- Hinged upright of a swing-out gate that supports a table leaf.
- Datum: the hinge pin line. x runs along the gate, y away from the table frame; heights are from the post's foot. Sizes in mm.
- Two rails meet it with shoulders at x = 52, centred on y = 26. Tenons are 20.8 thick and 29 long: one 35.8 high at 336 up, one 73.8 high at 611 up.
- Hinge flaps lie at y = 5. Their 5 mm screws enter 32 deep. Lower: x = 15 at 327 and 345 up; x = 37 at 336. Upper: x = 15 at 601, 621 and 641; x = 37 at 611 and 631.
- The tabletop's underside is 676 up and must not be touched.
- The hanging leaf's buffer presses at y = 47, 336 up, with 7 N.
- A floor glide takes a 4 x 25 screw at (26, 26).
- A 200 N kick at the gate's foot puts an estimated 330 N on one screw.
- 1,000 a year.

Hinge flap and buffer fix the thickness at 42 mm, and I run the width from the pin line to the rail shoulders, 52 mm. At 672 mm long, the post passes 4 mm under the top.

It is pine, sawn and routed. The mortises are 21 mm wide and 30 mm deep, with 10.5 mm walls, and 24 mm of wood is left above the upper one to keep the end from splitting.

The screw rows do different work. At x = 15 the screws lie beyond the mortises, in solid wood, and take the pull. At x = 37 they pass through the tenons and pin them if the glue lets go. The 3.3 mm pilots are 32 mm deep and stop 10 mm short of the far face. A 5 x 35 screw works at about 490 N, so 330 N is acceptable, subject to test.

The long edges are rounded to 4 mm and the foot is chamfered 3 mm.

The part in CadQuery (millimetres):

```python
"""Gate post."""

import cadquery as cq

HEIGHT = 720
TOP_T = 40
UNDERSIDE = HEIGHT - TOP_T
LEG_W, LEG_T, LEG_R, FOOT_CHAMFER = 52, 42, 4, 3
STRETCHER_Z = 340
GLIDE_H = 4
GLIDE_SCREW = 25
GLIDE_PILOT_D = 2.5
LEG_L = UNDERSIDE - GLIDE_H
MORTISE_W = 12
MORTISE_DEPTH = 30
MOUTH_CHAMFER = 2
RAIL_MORTISE_L = 36
TOP_RAIL_MORTISE_L = 74
GATE_MORTISE_W = 21
PILOT_D = 3.3
PILOT_DEPTH = 32
GATE_HINGE_HOLES = [(15, -9), (15, 9), (37, 0)]
UPPER_HINGE_HOLES = [(15, -20), (15, 0), (15, 20), (37, -10), (37, 10)]
SEAT_H = 4
TOP_RAIL_H, GATE_HORN = 80, 21  # the top rail is set down to pass the leaf hinge and leave wood above it
UPPER_HINGE_Z = 625  # low on the apron, which keeps its screws away from the post's end
GATE_L = LEG_L - SEAT_H
TOP_RAIL_Z = UNDERSIDE - SEAT_H - GATE_HORN - TOP_RAIL_H / 2
LOW_MORTISE, HIGH_MORTISE = (STRETCHER_Z - GLIDE_H, RAIL_MORTISE_L), (TOP_RAIL_Z - GLIDE_H, TOP_RAIL_MORTISE_L)
POST_MORTISES = [(*LOW_MORTISE, MORTISE_DEPTH), (*HIGH_MORTISE, MORTISE_DEPTH)]


def flap_screws(hinge_z, holes):
    """The screws' positions (x, z) on the post's face, with the hinge pin in line with its -X edge."""
    return [(x - LEG_W / 2, hinge_z - GLIDE_H + y) for x, y in holes]


POST_PILOTS = flap_screws(STRETCHER_Z, GATE_HINGE_HOLES) + flap_screws(UPPER_HINGE_Z, UPPER_HINGE_HOLES)


def mortise(z, length, depth, width):
    """The hollow of a mortise in the +X edge."""
    mouth = cq.Sketch().rect(width, length).vertices().fillet(MORTISE_W / 2)
    return cq.Workplane("YZ", origin=(LEG_W / 2, 0, z)).placeSketch(mouth).extrude(-depth)


def upright(length, mortises, width):
    """A leg that stands on the origin, mortised in its +X edge and drilled for a glide."""
    rounded = cq.Workplane("XY").rect(LEG_W, LEG_T).extrude(length).edges("|Z").fillet(LEG_R)
    leg = (
        cq.Workplane("XY")
        .rect(LEG_W, LEG_T)
        .extrude(length)
        .faces("<Z")
        .edges()
        .chamfer(FOOT_CHAMFER)
        .intersect(rounded)
    )
    for z, size, depth in mortises:
        leg = leg.cut(mortise(z, size, depth, width))
    mouths = cq.selectors.BoxSelector(
        (LEG_W / 2 - 1, -width / 2 - 1, 10), (LEG_W / 2 + 1, width / 2 + 1, length - 10)
    )
    leg = leg.edges(mouths).chamfer(MOUTH_CHAMFER)
    return leg.cut(cq.Workplane("XY").circle(GLIDE_PILOT_D / 2).extrude(GLIDE_SCREW))


pilot_holes = (
    cq.Workplane("XZ", origin=(0, -LEG_T / 2, 0))
    .pushPoints(POST_PILOTS)
    .circle(PILOT_D / 2)
    .extrude(-PILOT_DEPTH)
)

result = upright(GATE_L, POST_MORTISES, GATE_MORTISE_W).cut(pilot_holes)
```
